- Finishes and stiffens the lower edge of a sheet metal canopy over a machine's work area.
- Datum: x from the middle, y back from the cabinet's front.
- The canopy's skin is 1.5 thick and runs around the front and both sides. Its inner faces are at y 51.5 and x ±473.5, with inner corner radii of 18.5.
- At y 292 the canopy meets two pillars, which reach from x ±437 outward.
- A lamp 600 long hangs above at y 170 and lights the work below and behind it. It is changed from below.
- Someone may push the front edge at its middle with 100 N.
- Needed: 200 a year, in the hood's colour.

A full plate would block the lamp, so this is only a rim: a flat U of 1.5 mm DC01, open in the middle and to the rear. Laser cutting is the only forming step. It is welded in and coated with the hood.

The rim is 36.5 mm wide all round. That brings its inner edges to x ±437 mm, in line with the pillars, and gives the welds there their full width. The outer corners have the skin's 18.5 mm radius; the inner ones have 3 mm.

Lying flat, the front strip is stiff against a push: I = 1.5 x 36.5³ / 12 = 6,080 mm⁴. Over 950 mm, 100 N bends it by about 1.4 mm. The skin's lower edge alone would give far more, since it would bend across its 1.5 mm.

The lamp can be reached through the opening, which is 874 mm wide.

The model, in FreeCAD:

```python
"""Soffit."""

import FreeCAD as App
import Part
from FreeCAD import Vector

WIDTH = 950
SKIN = 1.5
HALF = WIDTH / 2
INNER = HALF - SKIN
HOOD_Y = 292
PILLAR_T = 38
PILLAR_X = HALF - PILLAR_T
CANOPY_Y = 50
CANOPY_R = 20


def mirrored(half):
    """The corners of a symmetric outline, from those of its right half."""
    return [*half, *[(-c[0], *c[1:]) for c in reversed(half)]]


half = [(INNER, CANOPY_Y + SKIN, CANOPY_R - SKIN), (INNER, HOOD_Y), (PILLAR_X, HOOD_Y), (PILLAR_X, CANOPY_Y + PILLAR_T, 3)]
corners = mirrored(half)
points = [Vector(c[0], c[1], 0) for c in corners]
soffit = Part.Face(Part.makePolygon(points + points[:1])).extrude(Vector(0, 0, SKIN))
for u, v, radius in [c for c in corners if len(c) > 2]:
    middle = Vector(u, v, SKIN / 2)
    soffit = soffit.makeFillet(radius, [e for e in soffit.Edges if e.CenterOfMass.distanceToPoint(middle) < 0.001])

result = soffit
Part.show(result)
```
